Each rear leg of a tall portal axle needs a sideways prop to the beam above it. The leg is 60 mm square tube and hangs from the underside of a 60 mm wide beam. From that underside, the leg's lower joint is 1,526 mm down and the ground 2,296 mm. The joint's weld must stay clear. Vines pass on the inner side, so the prop may reach no more than 400 mm from the leg's axis. When a castering wheel stands across and hits a stone, it pushes the leg sideways with 1,362 N at the ground. Another member grips the leg's front inner corner, so the prop should sit slightly rearward on the leg's inner face. Both ends are closed by welding, and the machine is washed and left in the rain. Forty a year cover two on each of 20 machines.

I lean the prop 12° from the leg, with its head centred 330 mm from the leg's axis. Its axis then meets the leg 1,411 mm down. The push needs 1,362 × 2,296 / 1,411 = 2,216 N sideways there, or 2,216 / sin 12° = 10.7 kN along the prop.

S355 tube of 50 × 40 × 1.5 mm has 255 mm², so the stress is 42 MPa. Buckling matters more in so slim a member: pinned over 1,440 mm it would take about 66 kN, six times the load.

The head is sawn at 12° to lie on the beam. The foot is milled to a long taper that lies on the leg's inner face and gives a long weld. The 40 mm side lies across the leg, which leaves room to set it rearward on the flat. The tip is cut blunt and ends 14 mm above the lower joint.

A 5 mm hole near the tip lets out welding gas and drains water.

The model, in build123d:

```python
"""Brace. Its foot is cut to a long taper that lies on the leg's inner face.

z runs down along the brace from the middle of its head, on the beam's underside, and x toward the leg.
Most of the sizes and holes listed below belong to the machine's other tubes; only the brace is built here.
"""

import math
from build123d import *

def sin(a): return math.sin(math.radians(a))


def cos(a): return math.cos(math.radians(a))


def tan(a): return math.tan(math.radians(a))


SIDES = (-1, 1)  # left, right
X, Y, Z = Vector(1, 0, 0), Vector(0, 1, 0), Vector(0, 0, 1)
POST_TUBE = (80, 60, 2)
FRONT_TUBE = (80, 60, 1.5)  # front posts and front member
BEAM_TUBE = (120, 60, 2)
MEMBER_TUBE = POST_TUBE
RAIL_TUBE = (80, 40, 1.5)
LIGHT_TUBE = (60, 60, 2)
LEG_TUBE = LIGHT_TUBE
NOSE_TUBE = (60, 60, 2.5)
MEDIUM_TUBE = (60, 60, 3)
HEAVY_TUBE = (60, 60, 4)
SPINE_TUBE = (60, 100, 6)  # lies flat
ARM_TUBE = (50, 50, 3)
SMALL_TUBE = (40, 40, 1.5)
SLIM_TUBE = (25, 25, 1.5)
BRACE_TUBE = (50, 40, 1.5)
STRUT_TUBE = (50, 50, 2)
STOP_TUBE = (50, 50, 2.5)
VENT_D, DRAIN_INSET = 5, 20  # lets the gas out of a tube that is welded shut; at the tip of a brace or strut it drains it too
RIVET_NUT = {5: (7, 12), 8: (11, 16)}  # thread: hole, length; drawn without the bulge that setting raises
CLEAR_HEIGHT = 2200
SIDE_OUT = 1000  # outer faces of posts and lower beams
SIDE_IN = SIDE_OUT - POST_TUBE[1]
TOP = CLEAR_HEIGHT + POST_TUBE[1]
FRONT_X, MIDDLE_X, REAR_X = 40, 1110, 1640  # the three cross members
FRAME_END = REAR_X + POST_TUBE[0] / 2
BEAM_LOW = 690
BEAM_TOP = BEAM_LOW + BEAM_TUBE[0]
BEAM_Z = (BEAM_LOW + BEAM_TOP) / 2
BEAM_START, RAIL_START = -90, -60
SPINE_HALF, NOSE_HALF, MIDDLE_HALF = SPINE_TUBE[1] / 2, NOSE_TUBE[1] / 2, LIGHT_TUBE[0] / 2
NOSE_START, SPINE_START, SPINE_END = FRONT_X + POST_TUBE[0] / 2, MIDDLE_X + MIDDLE_HALF, 2190  # the nose runs through to the spine; a middle member butts on each side of it, and the three close the spine's end
COPE = 5  # a rear member's top and bottom walls reach this far over the spine's corners
SEAT = (54, 196, 12)
BLOCK_RISE = 54
PIVOT_Z = TOP + SEAT[2] + BLOCK_RISE
PORTAL_TUBE = MEDIUM_TUBE[0]
PORTAL_LOW = PIVOT_Z - PORTAL_TUBE / 2
AXLE_X, FORE_X = 2100, 1750  # the rear and the forward beam
AXLE_HALF, LEG_Y = 1260, 1200
TIE_ANGLE = 45
PIN_ROOT_D = 40
WELD_PLAY = 0.25
STOP_LENGTH = 185
LEG_FOOT = 660
FOOT_LENGTH = 110
BRACE_ANGLE = 12
BRACE_SPREAD = 330
STRUT_ANGLE, STRUT_SPREAD, STRUT_SHIFT = 16, 450, 14.5  # under the diagonal tie: set outward, so that its foot passes the brace's
FORE_HALF = LEG_Y - (AXLE_X - FORE_X) + STRUT_SHIFT / cos(TIE_ANGLE)  # each tie lies centred on its strut's head, and covers all of it
MITRE_PLATE = (PORTAL_TUBE, 65, 3)  # welded in between the forward beam and each tie, it keeps both square; the seam is ground flush under the strut
MITRE_BACK = MITRE_PLATE[2] / 2 / cos(TIE_ANGLE / 2)  # what it takes off each tube
FORE_END = FORE_HALF - MITRE_BACK
CASTER_R = 280
YOKE_Z, YOKE_OUT, YOKE_IN = 595, 40, 225
YOKE_LOW = YOKE_Z - MEDIUM_TUBE[0] / 2
ARM_ANGLE = 32
ARM_TAIL = 45
ARM_LENGTH = (YOKE_LOW - CASTER_R) / cos(ARM_ANGLE)
KINGPIN_ROOT_D = 38
SLEEVE_HEAD = (68, 30)
SLEEVE_Z = LEG_FOOT - SLEEVE_HEAD[1]
SLEEVE_SCREW_Z = 70
NIPPLE_Z = 85
STUB_ROOT_D = 32
TRAY_X = 675
TRAY_BOLTS = (-200, 0, 200)  # the outer ones stand beside the cheeks, which carry the floor
ISOLATOR_X, CHARGE_X = 1020, 1180  # on the right beam's outer face, reached from the alley
ISOLATOR_SCREWS, CHARGE_SCREWS = 84, 56
PUMP_X, PUMP_SCREWS = 1020, (90, 92)
SELECTOR_X, SELECTOR_SCREWS, SELECTOR_FOOT = 1265, 60, 30  # it joins the pump to one tank or the other; its screws lie this far under its ports
LINE_Z, REGULATOR_SCREWS = 770, 76  # the pressure lines; their regulator is on the left middle post's inner face
CLIP_T, CLIP_TAB, CLIP_Y = 1.5, 10, (200, 750)  # a clip's band, from its screw to its hose, and the clips on the rear members
CLIP_Z, BEAM_CLIP_X, CLIP_INSET = (1000, 1600, 2100), (1000, 1380), 8  # on the middle posts and the right beam, set toward the row
SPRAY_X = 1628
SPRAY_LENGTH = 370
SPRAY_INSET = 30
BOOM_POST = 410
BOOM_TUBE = (20, 1.5)
STATION_X = 20
STATION_Z = 1660
STATION_SCREWS = 110
CAMERA_Z = 2115
CAMERA_SCREWS = 76
RADAR_Z = 1000
REAR_RADAR_X = 1550
REAR_RADAR_SCREWS = 60
REAR_YAW = 45
LASER_X = 170
LASER_SCREWS = 104
TRUNKING_X = 36
TRUNKING_LOW = 1070
TRUNKING_SCREWS = (50, 500, 950)
JUNCTION_SCREWS = 40
JUNCTION_X = {-1: 700, 1: 240}
JUNCTION_Z = 793


def at(origin, z=Z, x=None):
    """A place: where a piece's origin, its z axis and its x axis lie."""
    return Plane(origin=origin, z_dir=z, x_dir=x).location


def corners_of(a, b):
    return [(i * a / 2, j * b / 2) for i in SIDES for j in SIDES]


def spout(d, start, way, length, mode=Mode.ADD):
    with Locations(at(Vector(start) + Vector(way) * length / 2, way)):
        Cylinder(d / 2, length, mode=mode)


def wall_hole(tube, face, z, d, across=0):
    """A hole through one wall of a tube: its mouth, its way in, its diameter and depth."""
    out = {"+X": X, "-X": -X, "+Y": Y, "-Y": -Y}[face]
    mouth = Vector(out.X * tube[0] / 2 + abs(out.Y) * across, out.Y * tube[1] / 2 + abs(out.X) * across, z)
    return mouth, -out, d, tube[2] + 1


def corner_radius(wall):
    return (2 if wall <= 6 else 1.5) * wall


def clip_loop(d):
    """The middle of a clip's loop for this diameter: how far from its screw, and off the tube."""
    return d / 2 + CLIP_TAB, d / 2 + CLIP_T + 0.5


def sawn_tube(tube, length, start=0, end=0, holes=()):
    """A tube along z from 0, its ends mitred about y."""
    width, depth, wall = tube
    with BuildPart() as piece:
        with BuildSketch(Plane.XY.offset(-width)):
            RectangleRounded(width, depth, corner_radius(wall))
            RectangleRounded(width - 2 * wall, depth - 2 * wall, corner_radius(wall) - wall, mode=Mode.SUBTRACT)
        extrude(amount=length + 2 * width)
        split(bisect_by=Plane((0, 0, 0), z_dir=(-sin(start), 0, cos(start))), keep=Keep.TOP)
        split(bisect_by=Plane((0, 0, length), z_dir=(-sin(end), 0, cos(end))), keep=Keep.BOTTOM)
        for mouth, way, d, deep in holes:
            spout(d, mouth, way, deep, Mode.SUBTRACT)
    return piece.part


NUT5, NUT8 = RIVET_NUT[5][0], RIVET_NUT[8][0]
ROOT_HOLE, MEMBER_START = PIN_ROOT_D + WELD_PLAY, SPINE_HALF - COPE
POST_LENGTH = TOP - BEAM_TOP
BEAM_LENGTH = REAR_X - POST_TUBE[0] / 2 - BEAM_START
BOOM_X = SPRAY_X + SMALL_TUBE[0] / 2 + clip_loop(BOOM_TUBE[0])[1]
REAR_RADAR_EARS = [(i * REAR_RADAR_SCREWS / 2 * cos(REAR_YAW), i * REAR_RADAR_SCREWS / 2 * sin(REAR_YAW)) for i in SIDES]  # rearward, outward


def unit_holes(tube, face, z, pitch, across=0):
    """Two rivet nuts for a unit."""
    return [wall_hole(tube, face, z + s * pitch / 2, NUT5, across) for s in SIDES]


def beam_holes(s):
    """For a lower beam's tray, junction box and rear radar; its +y face is toward the row."""
    return ([wall_hole(BEAM_TUBE, "-Y", TRAY_X + x - BEAM_START, NUT8) for x in TRAY_BOLTS]
            + unit_holes(BEAM_TUBE, "+Y", JUNCTION_X[s] - BEAM_START, JUNCTION_SCREWS, s * (JUNCTION_Z - BEAM_Z))
            + [wall_hole(BEAM_TUBE, "-X" if s > 0 else "+X", REAR_RADAR_X + x - BEAM_START, NUT5, -y) for x, y in REAR_RADAR_EARS])


def post_holes(s, *sensors):
    """For a front post's trunking and station, and for the sensors at these heights."""
    return ([wall_hole(FRONT_TUBE, "+Y", TRUNKING_LOW + z - BEAM_TOP, NUT5, s * (FRONT_X - TRUNKING_X)) for z in TRUNKING_SCREWS]
            + unit_holes(FRONT_TUBE, "-Y", STATION_Z - BEAM_TOP, STATION_SCREWS, s * (FRONT_X - STATION_X))
            + [hole for z in sensors for hole in unit_holes(FRONT_TUBE, "+X" if s > 0 else "-X", z - BEAM_TOP, CAMERA_SCREWS)])


def clip_holes(s):
    return [wall_hole(POST_TUBE, "-X", z - BEAM_LOW, NUT5, -s * CLIP_INSET) for z in CLIP_Z]


BRACE_LENGTH = (BRACE_SPREAD - LEG_TUBE[0] / 2) / sin(BRACE_ANGLE) + BRACE_TUBE[0] / 2 / tan(BRACE_ANGLE) - 20
STRUT_LENGTH = (STRUT_SPREAD - LEG_TUBE[0] / 2 / cos(45)) / sin(STRUT_ANGLE) + STRUT_TUBE[0] / 2 / tan(STRUT_ANGLE) - 10
TUBES = {
    "rail": (RAIL_TUBE, FRAME_END - RAIL_START, 0, 0, []),
    "lower_beam": (BEAM_TUBE, BEAM_LENGTH, 0, 0, beam_holes(-1) + [wall_hole(BEAM_TUBE, "+Y", PUMP_X + x - BEAM_START, NUT5, z) for x, z in corners_of(*PUMP_SCREWS)]
                   + unit_holes(BEAM_TUBE, "+Y", SELECTOR_X - BEAM_START, SELECTOR_SCREWS, SELECTOR_FOOT)),
    "right_beam": (BEAM_TUBE, BEAM_LENGTH, 0, 0, beam_holes(1) + [wall_hole(BEAM_TUBE, "+X", x - BEAM_START, NUT5, CLIP_INSET) for x in BEAM_CLIP_X]
                   + unit_holes(BEAM_TUBE, "-Y", ISOLATOR_X - BEAM_START, ISOLATOR_SCREWS) + unit_holes(BEAM_TUBE, "-Y", CHARGE_X - BEAM_START, CHARGE_SCREWS)),
    "left_post": (FRONT_TUBE, POST_LENGTH, 0, 0, post_holes(-1, RADAR_Z, CAMERA_Z)),
    "right_post": (FRONT_TUBE, POST_LENGTH, 0, 0, post_holes(1, RADAR_Z)),
    "middle_post": (POST_TUBE, TOP - BEAM_LOW, 0, 0, clip_holes(-1) + unit_holes(POST_TUBE, "+Y", LINE_Z - BEAM_LOW, REGULATOR_SCREWS, BOOM_X - REAR_X)),
    "right_middle_post": (POST_TUBE, TOP - BEAM_LOW, 0, 0, clip_holes(1)),
    "front_member": (FRONT_TUBE, 2 * SIDE_IN, 0, 0, [wall_hole(FRONT_TUBE, "+Y", SIDE_IN, VENT_D)]),
    "middle_member": (LIGHT_TUBE, SIDE_OUT - NOSE_HALF, 0, 0, [wall_hole(LIGHT_TUBE, "-X", 200, VENT_D)]),
    "rear_member": (MEMBER_TUBE, SIDE_IN - MEMBER_START, 0, 0, [wall_hole(MEMBER_TUBE, "-X", y - MEMBER_START, NUT5) for y in CLIP_Y]),
    "stop_lug": (STOP_TUBE, STOP_LENGTH, 0, 0, [wall_hole(STOP_TUBE, "+X", FORE_X - REAR_X + MEMBER_TUBE[0] / 2, NUT8)]),
    "nose": (NOSE_TUBE, SPINE_START - NOSE_START, 0, 0, unit_holes(NOSE_TUBE, "-X", LASER_X - NOSE_START, LASER_SCREWS)),
    "spine": (SPINE_TUBE, SPINE_END - SPINE_START, 0, 0, []),
    "spray_arm": (SMALL_TUBE, SPRAY_LENGTH, 0, 0, [wall_hole(SMALL_TUBE, "+X", SPRAY_LENGTH - SPRAY_INSET, NUT5)]),
    "boom_post": (SLIM_TUBE, BOOM_POST, 0, 0, [wall_hole(SLIM_TUBE, "+X", BOOM_POST - SPRAY_INSET, NUT5)]),
    "axle_beam": (MEDIUM_TUBE, 2 * AXLE_HALF, 0, 0, [wall_hole(MEDIUM_TUBE, f, AXLE_HALF, ROOT_HOLE) for f in ("+X", "-X")]),
    "fore_beam": (MEDIUM_TUBE, 2 * FORE_END, TIE_ANGLE / 2, -TIE_ANGLE / 2, [wall_hole(MEDIUM_TUBE, f, FORE_END, ROOT_HOLE) for f in ("+X", "-X")]
                  + [wall_hole(MEDIUM_TUBE, "+Y", 100, VENT_D)]),
    "tie": (MEDIUM_TUBE, (AXLE_X - PORTAL_TUBE / 2 - FORE_X) / sin(TIE_ANGLE) - MITRE_BACK, TIE_ANGLE / 2, -TIE_ANGLE, []),
    "leg": (LEG_TUBE, PORTAL_LOW - LEG_FOOT - FOOT_LENGTH, 0, 0, []),
    "leg_foot": (HEAVY_TUBE, FOOT_LENGTH, 0, 0, [wall_hole(HEAVY_TUBE, f, SLEEVE_Z + SLEEVE_SCREW_Z - LEG_FOOT, 8.5) for f in ("+Y", "-Y")]
                 + [wall_hole(HEAVY_TUBE, "+X", SLEEVE_Z + NIPPLE_Z - LEG_FOOT, 14)]),
    "brace": (BRACE_TUBE, BRACE_LENGTH, BRACE_ANGLE, 0, [wall_hole(BRACE_TUBE, "-X", BRACE_LENGTH - DRAIN_INSET, VENT_D)]),
    "strut": (STRUT_TUBE, STRUT_LENGTH, STRUT_ANGLE, 0, [wall_hole(STRUT_TUBE, "-X", STRUT_LENGTH - DRAIN_INSET, VENT_D)]),
    "yoke": (MEDIUM_TUBE, YOKE_OUT + YOKE_IN, 0, 0, [wall_hole(MEDIUM_TUBE, f, YOKE_OUT, KINGPIN_ROOT_D + WELD_PLAY) for f in ("+X", "-X")]),
    "caster_arm": (ARM_TUBE, ARM_LENGTH + ARM_TAIL, -ARM_ANGLE, 0, [wall_hole(ARM_TUBE, f, ARM_LENGTH, STUB_ROOT_D + WELD_PLAY) for f in ("+Y", "-Y")]),
}


def leg_seen_from(spread, angle, shift=0):
    """The leg's axis in a brace's own coordinates: it starts level with the brace's head and runs down."""
    return Plane(origin=(spread * cos(angle), shift, spread * sin(angle)), x_dir=(cos(angle), 0, sin(angle)), z_dir=(-sin(angle), 0, cos(angle)))


with BuildPart() as brace:
    add(sawn_tube(*TUBES["brace"]))
    with BuildSketch(leg_seen_from(BRACE_SPREAD, BRACE_ANGLE)):
        Rectangle(*LEG_TUBE[:2])
    extrude(amount=PORTAL_LOW, mode=Mode.SUBTRACT)

result = brace.part
```
